Base of a 10.6 kg robotic mower; everything else is fixed to it. Datum: the ground under the middle of the rear axle, x left, y rearward, z up (mm).
- Wheel drives: steel plates, x 62 to 111 and y ±19 on each side, press up at z 109. Screws at (±68, ±13). Shock 350 N at one wheel, x 175.
- Casters: stems at (±114, -294), sweep radius 63, three screws each on radius 22.
- Cutting unit: hangs through the floor at (0, -172) in a boot that needs an 82 opening; radius 101 stays free below.
- Height cam: 16 mm journal at (0, -81.5).
- Electronics: a dry room 136 x 316, y -340 to -24, closed by a lid on a 3 mm cord.
- Top cover: eight screws from below, seats at (±94, -346, 156), (±168, -228, 152), (±140, -165, 176), (±50, 24, 224).
- Also screwed on: the boot, with six on radius 55; the cutting unit's lift bracket at (±33, -70) and (±26, -48.5); the main board at (±54, -326), (±54, -232) and (±54, -190); the tail panel at (±47, 66); the side pockets at (±180, -250) and (±180, -212); the axle's cover at (±22, 70).
- Wheel leads: grommets in 16 mm holes at (±55, -44).
- Bumper: hangs on the top cover and lies in a notch of the skirt round the nose.
- Feet must be kept from the blades. Hosed down.
- 60,000 a year.

This is one large, wet part with dozens of fixing points, so I injection-mould it in PP-GF30, which is stiff, cheap and indifferent to water. The mould opens vertically.

A 4 mm wall does most of the work. It runs down the outside as a skirt, turns in at about 46 above the ground, and rises again round the casters and disc to a floor with its underside at 105. That double wall keeps feet out and stiffens the rim. Ten comb teeth, and six more beside them, guard the arch at the nose, where grass must enter.

The floor steps up over the steel plates, so they bear on a flat seat. A 2.5 mm wall rings the dry room and carries the cord, with all 14 lid-screw bosses outside it. Hollow towers reach up to the cover's screws, and a driver enters them from below.

Ribs and gussets divide the floor and skirt into cells that would hold water, so 27 drains of 5 mm empty them. Two of these, at (±138, -316), serve the cells round the casters: without them the ribs would hold water 7 mm deep there, which could only seep out through the 0.2 mm gap round the caster's tube.

The model, in CadQuery:

```python
"""Chassis."""

import math
import cadquery as cq


def tan(degrees):
    return math.tan(math.radians(degrees))


def polar(radius, degrees):
    return radius * math.cos(math.radians(degrees)), radius * math.sin(math.radians(degrees))


def both(half):
    """A whole outline, or a whole set of places, from the half at +x."""
    return [*half, *[(-p[0], *p[1:]) for p in reversed(half) if p[0]]]


def rect(x0, y0, x1, y1, radius=0):
    return [(x0, y0, radius), (x1, y0, radius), (x1, y1, radius), (x0, y1, radius)]


WALL = 2.5
DRAFT = 1  # degrees
PLAN = [(62, -414, 150), (163, -379, 95), (200, -319, 105), (208, -157, 62), (113, -95, 30), (57, 114, 4)]  # half the outline at the shell's rim
RIM = [(-430, 108), (-385, 108), (-345, 110), (-305, 115), (-245, 127), (-187, 140), (-160, 148), (-135, 159), (-113, 169), (-89, 176), (-39, 187), (10, 197), (60, 207), (130, 220)]
BIG, SMALL = (2.8, 4, 7.6), (2.3, 3.3, 6.2)  # for ST3.5 and ST2.9
SHELL_SCREWS = both([(94, -346, 156), (168, -228, 152), (140, -165, 176), (50, 24, 224)])
KNOB_Y = -81.5
BODY_WALL, TUB_WALL = 4, 3  # of tub and lid, and of flanges and lesser panels
FLOOR = 105  # the underside of the floor
DECK = FLOOR + BODY_WALL
SKIRT = [(40, -6.5), (64, -1.9), (230, -0.2)]  # height, and how far the skirt lies outside the plan there
KEEL = [(-440, 50), (-395, 49, 200), (-360, 45, 200), (-150, 46, 130), (-88, 64, 60), (-42, FLOOR, 10), (130, FLOOR)]
VAULT = [(141, -360, 55), (180, -321, 55), (184, -172, 45), (92, -112, 30), (72, -20)]  # the room for casters and disc
SCOOP, SCOOP_Y, SCOOP_ANGLE = [(74, 79, 40), (210, 44), (210, -40)], -412, 43  # the arch over the comb
COMB, COMB_LOW = (10, 30, 50, 70, 90), 50
SKIRT_TEETH = [(114, -392, 19), (140, -382.5, 26), (165, -364.5, 45)]  # x, y and the angle of each
TAIL_Y = 98
BOX, BOX_TOP = rect(-68, -340, 68, -24, 14), 122  # the middle of the dry room's wall
SEAL_GAP = 2.3
LID_SCREWS = both([(25, -350), *((78, y) for y in (-315, -245, -180, -120, -62)), (25, -14)])
GROMMET = (16, 20)
WHEEL_GROMMETS = both([(55, -44, DECK)])
BOSS_TOP = 120  # of the floor's bosses
MAIN_SCREWS = both([(54, -326), (54, -232), (54, -190)])
AXLE_SCREWS = both([(68, -13), (68, 13)])
TRAY_SCREWS = both([(22, 70)])
TAIL_SCREWS = both([(47, 66)])
POCKET_SCREWS = both([(180, -250), (180, -212)])
FLOOR_RIBS = [(69, -328, 160, -328), (69, -262, 178, -262), (69, -215, 173, -215), (69, -192, 172, -192), (69, -145, 125, -145), (150, -328, 150, -192), (105, -262, 105, -145), (0, -222, 67, -222), (0, -280, 67, -280),
              (0, -120, 67, -120)]  # from and to
BUMPER_RIBS, BAY_RIB = (25, 75, 115), rect(-30, 38.8, 30, 41.2)  # they back the bumper and carry the battery's bay
GUSSETS = (-290, -260, -230, -200)  # between vault and skirt
RIB_FOOT = 46  # the bumper's ribs start inside the floor of the skirt's trough
SKIRT_DRAINS = both([(0, -371), (40, -371), (95, -371), (163, -349), (189, -275), (190, -245), (193, -215), (192, -192)])  # one in each cell between ribs and gussets
FLOOR_DRAINS, DRAIN = both([(138, -316), (92, -238), (92, -204), (92, -168), (128, -238), (128, -204)]), 5  # one in each field that the floor's ribs close in outside the dry room; the first lies beside the caster
BUMPER = [(82, 120, 10), (100, 105, 10), (215, 105), (215, 71), (101, 71, 14), (75, 94, 12)]  # half of it from the front, top first
BUMPER_END = [(-440, 55), (-345, 55), (-345, 68), (-326, 72, 14), (-313, 114), (-313, 130), (-440, 130)]
POCKET = [(-318.3, 91.2), (-204, 113, 12), (-185, 144), (-307.6, 126)]  # in (y, z)
BAY = rect(-36, 124, 36, 174, 5)
CLAMP_T, CLAMP_HALF, CLAMP_X = 4, 19, 62  # steel beam and clamp plates: thickness, half their width, and a plate's inner end
CLAMP_SCREWS, POST_Z = both([(78, -8.5), (78, 8.5)]), FLOOR + CLAMP_T
POST_X = 111
CASTERS = both([(114, -294)])
CASTER_SCREW_R = 22
DISC_Y = -172
BOOT_HOLE = 82
BOOT_SCREW_R = 55
BRACKET_SCREWS = both([(33, -70), (26, -48.5)])
DECK_SPRING, DECK_SPRING_AT = (13, 0.8, 31.5), (40, -92)  # outside, wire, fitted length
CAM_Z = 117
CAM_JOURNAL = 16
DETENT = (8, 9)
DETENT_R = 22
DETENT_BOSS = 13

PLAN_VIEW = cq.Plane.named("XY")
FRONT = cq.Plane.named("XZ")  # outlines in (x, z); its heights are -y
SIDE = cq.Plane.named("YZ")  # outlines in (y, z); its heights are x


def outline(corners, grow=0, z=0, plane=PLAN_VIEW):
    """A closed wire through corners (x, y) or (x, y, radius), moved outward by grow."""
    points = [cq.Vector(c[0], c[1], z) for c in corners]
    hand = math.copysign(1, sum(a.cross(b).z for a, b in zip(points, points[1:] + points[:1])))
    edges, ends = [], []
    for k, corner in enumerate(corners):
        come, go = (points[k] - points[k - 1]).normalized(), (points[(k + 1) % len(points)] - points[k]).normalized()
        turn = math.atan2(come.cross(go).z, come.dot(go))
        at = points[k] + (come + go).normalized().cross(cq.Vector(0, 0, hand)) * (grow / math.cos(turn / 2))
        radius = max(corner[2] + grow * hand * math.copysign(1, turn), 0.25) if len(corner) > 2 and corner[2] else 0
        run = radius * math.tan(abs(turn) / 2)
        ends.append((at - come * run, at + go * run))
        if radius:
            middle = at + (go - come).normalized() * (radius / math.cos(turn / 2) - radius)
            edges.append(cq.Edge.makeThreePointArc(ends[-1][0], middle, ends[-1][1]))
        else:
            edges.append(None)
    lines = [cq.Edge.makeLine(a[1], b[0]) for a, b in zip(ends, ends[1:] + ends[:1])]
    wire = cq.Wire.assembleEdges([e for corner in zip(edges, lines) for e in corner if e is not None])
    return wire.moved(cq.Location(plane))


def stack(corners, levels, plane=PLAN_VIEW):
    """One outline lofted straight through levels (z, grow)."""
    return cq.Solid.makeLoft([outline(corners, grow, z, plane) for z, grow in levels], True)


def prism(corners, z0, z1, grow=0, draft=DRAFT, plane=PLAN_VIEW, at=None):
    """An outline that holds at z0 (or at the height given) and leans in by the draft toward z1."""
    if not draft:
        return cq.Solid.extrudeLinear(outline(corners, grow, z0, plane), [], plane.zDir * (z1 - z0))
    lean = math.copysign(1, z1 - z0) * tan(draft)
    return stack(corners, [(z, grow - (z - (z0 if at is None else at)) * lean) for z in (z0, z1)], plane)


def across(profile, half=300):
    """A profile of (y, z) drawn through from side to side."""
    return prism(profile, -half, half, draft=0, plane=SIDE)


def peg(x, y, z0, z1, d, draft=DRAFT):
    """A round boss or core pin, d across at z0, that narrows toward z1."""
    base = cq.Plane((x, y, z0), (1, 0, 0), (0, 0, math.copysign(1, z1 - z0)))
    height = abs(z1 - z0)
    if draft:
        pin = cq.Solid.makeCone(d / 2, d / 2 - height * tan(draft), height)
    else:
        pin = cq.Solid.makeCylinder(d / 2, height)
    return pin.moved(cq.Location(base))


def block(x0, y0, z0, x1, y1, z1):
    return cq.Solid.makeBox(x1 - x0, y1 - y0, z1 - z0, cq.Vector(x0, y0, z0))


def one(shape):
    """The largest solid of a boolean's result."""
    return max(shape.clean().Solids(), key=lambda s: s.Volume())


def pair(shape):
    return [shape, shape.mirror("YZ")]


def group(*shapes):
    """Several solids on one workplane, to join or cut together."""
    return cq.Workplane().newObject(list(shapes))


def under_rim(drop=0):
    """All that lies under the shell's rim."""
    return (
        cq.Workplane("YZ", origin=(-300, 0, 0))
        .spline([(y, z - drop) for y, z in RIM])
        .lineTo(RIM[-1][0], 0)
        .lineTo(RIM[0][0], 0)
        .close()
        .extrude(600)
        .val()
    )


def between(low, top, z0, z1, grow=0):
    """A straight loft from one outline to another."""
    return cq.Solid.makeLoft([outline(low, grow, z0), outline(top, grow, z1)], True)


def hull(grow=0):
    return stack(both(PLAN), [(z, g + grow) for z, g in SKIRT])


def over_keel(rise=0):
    return across([*((p[0], p[1] + rise * (1.3 if -100 < p[0] < -50 else 1), *p[2:]) for p in KEEL), (130, 260), (-440, 260)])


def scoop(grow=0):
    return prism(both(SCOOP), 378 - grow, 420, grow, -SCOOP_ANGLE, FRONT, at=-SCOOP_Y)


def vault(grow=0):
    return prism(both(VAULT), 30, FLOOR + grow, grow, 0.7, at=45)


def floor_boss(x, y, top=BOSS_TOP, size=BIG):
    return one(peg(x, y, top, DECK - 1, size[2], -DRAFT).cut(peg(x, y, top, DECK, size[0], 0.5)))


def grommet_seat(x, y, z):
    """A hole in a wall whose top lies at z, thinned from below to the grommet's groove."""
    return one(peg(x, y, z - TUB_WALL, z + 1, GROMMET[0], 0).fuse(peg(x, y, z - TUB_WALL, z - BODY_WALL - 0.5, GROMMET[1] - 0.5, -5)))


def clamp_outline():
    return rect(CLAMP_X, -CLAMP_HALF, POST_X, CLAMP_HALF, 3)


def caster_screws():
    return [(x + math.copysign(1, x) * dx, y + dy) for x, y in CASTERS for dx, dy in (polar(CASTER_SCREW_R, 120 * k) for k in range(3))]


def boot_screws():
    return [(x, DISC_Y + y) for x, y in (polar(BOOT_SCREW_R, 60 * k) for k in range(6))]


def cam_place(radius, degrees):
    x, y = polar(radius, degrees)
    return x, KNOB_Y + y


outside = one(one(hull().intersect(over_keel())).intersect(under_rim(0.8)))
comb = stack(both(PLAN), [(COMB_LOW, -16), (66, -7), (84, -2.5)])

chassis = cq.Workplane(obj=outside).cut(group(scoop(), vault()))
chassis = chassis.union(group(*(one(comb.intersect(prism(rect(x - 1.6, -420, x + 1.6, -372), 83, 45, draft=0.8))) for x, in both([(x,) for x in COMB]))))
for x, y, angle in SKIRT_TEETH:
    tooth = between(rect(-2.2, -1.4, 2.2, 8.4), rect(-1.4, -0.6, 1.4, 8), 67, 44.5)
    chassis = chassis.union(group(*pair(tooth.moved(cq.Location((x, y, 0), (0, 0, 1), angle)))))

inside = one(hull(-BODY_WALL).intersect(over_keel(BODY_WALL)))
chassis = chassis.cut(group(one(inside.cut(scoop(5.4), vault(BODY_WALL).fuse(block(-71, -30, 60, 71, 0, DECK - 0.5))))))
chassis = chassis.cut(group(across([(TAIL_Y - 0.2, 95), (TAIL_Y - 1.5, 225), (140, 225), (140, 95)])))

notch = one(prism(both([(215, 130), *BUMPER[3:]]), 300, 430, 1.2, 0, FRONT).intersect(prism(BUMPER_END, -300, 300, 1.2, 0, SIDE)))
chassis = chassis.cut(group(
    one(notch.cut(prism(both(PLAN), 60, 135, -9.5, 0))),
    *pair(prism([(-320.3, 90.8), *POCKET[1:3], (-310, 126)], 187.6, 220, 0.3, 0, SIDE)),
))

chassis = chassis.union(group(one(prism(BOX, BOX_TOP, DECK - 1, 1.25, -DRAFT).cut(prism(BOX, BOX_TOP, DECK - 1, -1.25)))))
chassis = chassis.union(group(*(floor_boss(x, y, BOX_TOP + SEAL_GAP) for x, y in LID_SCREWS)))
chassis = chassis.union(group(
    *(floor_boss(x, y) for x, y in TAIL_SCREWS + POCKET_SCREWS + BRACKET_SCREWS + caster_screws()),
    *(floor_boss(x, y, size=SMALL) for x, y in MAIN_SCREWS),
))

seat = clamp_outline()  # the floor steps up over each clamp plate
chassis = chassis.union(group(*pair(one(prism(seat, POST_Z + BODY_WALL, DECK - 1, 3, -DRAFT).intersect(hull(-2))))))
chassis = chassis.cut(group(*pair(prism(seat, POST_Z, FLOOR - 1, 0.3, -DRAFT)), *(peg(x, y, POST_Z, POST_Z + 1, 5.5) for x, y in CLAMP_SCREWS)))
for places, low, top in ((TRAY_SCREWS + boot_screws(), FLOOR, FLOOR + 12), (AXLE_SCREWS, POST_Z, POST_Z + 14)):
    chassis = chassis.union(group(*(peg(x, y, low + BODY_WALL - 1, top + 0.4, BIG[2] + 0.4) for x, y in places)))
    chassis = chassis.cut(group(*(peg(x, y, low, top - 1.6, BIG[0], 0.5) for x, y in places)))

chassis = chassis.union(group(*(
    rib for x0, y0, x1, y1 in FLOOR_RIBS
    for rib in pair(prism(rect(x0 - 1.2, y0 - 1.2, x1 + 1.2, y1 + 1.2), BOSS_TOP - 4, DECK - 1, draft=-DRAFT))
)))
chassis = chassis.union(group(*(
    rib for y in GUSSETS
    for rib in pair(one(one(prism(rect(175, y - 1.1, 210, y + 1.1), 86, 48, draft=-0.6).intersect(hull(-2))).cut(vault(2))))
)))
behind = one(one(prism(both(PLAN), RIB_FOOT, FLOOR + 1, -7, 0.6, at=71).intersect(over_keel(2))).cut(scoop(2), vault(2)))
chassis = chassis.union(group(*(
    rib for x in BUMPER_RIBS
    for rib in pair(one(prism(rect(x - 1.2, -420, x + 1.2, -358), FLOOR + 1, RIB_FOOT, draft=-0.6).intersect(behind)))
)))
chassis = chassis.union(group(prism(BAY_RIB, BAY[0][1] - WALL + (TAIL_Y + TUB_WALL - BAY_RIB[2][1]) * tan(0.7) - 0.05, DECK - 1, draft=-DRAFT)))

chassis = chassis.union(group(*(peg(x, y, z, DECK - 1, 17, -0.7) for x, y, z in SHELL_SCREWS)))  # towers for the shell's screws
chassis = chassis.cut(group(*(one(peg(x, y, z - WALL, FLOOR - 1, 11.6, -0.7).fuse(peg(x, y, z + 1, z - 4, BIG[1], 0))) for x, y, z in SHELL_SCREWS)))

chassis = chassis.union(group(peg(0, KNOB_Y, CAM_Z, DECK - 1, CAM_JOURNAL + 5.6, -DRAFT)))  # the height cam's bearing, and the boss that holds its detent and stops it
chassis = chassis.union(group(
    peg(*cam_place(DETENT_R, 0), CAM_Z - 0.4, DECK - 1, DETENT_BOSS, -DRAFT),
    peg(*DECK_SPRING_AT, DECK - 1, DECK + 7, DECK_SPRING[0] - 2.6, 3),
))
chassis = chassis.cut(group(
    peg(0, KNOB_Y, DECK, CAM_Z, CAM_JOURNAL + 0.3, -0.5),
    peg(*cam_place(DETENT_R, 0), CAM_Z, CAM_Z - 0.4 - DETENT[1], DETENT[0] - 0.08, 0),
    peg(*DECK_SPRING_AT, DECK + 8, DECK, 5.8),
))
chassis = chassis.cut(group(
    peg(0, DISC_Y, FLOOR, DECK, BOOT_HOLE, -DRAFT),
    *(peg(x, y, FLOOR, DECK, 18.5, -DRAFT) for x, y in CASTERS),
    *(grommet_seat(*at) for at in WHEEL_GROMMETS),
))
chassis = chassis.cut(group(
    *(peg(x, y, 40, 54, DRAIN, -DRAFT) for x, y in SKIRT_DRAINS),
    *(peg(x, y, FLOOR, DECK, DRAIN, -DRAFT) for x, y in FLOOR_DRAINS),
))

result = chassis
```
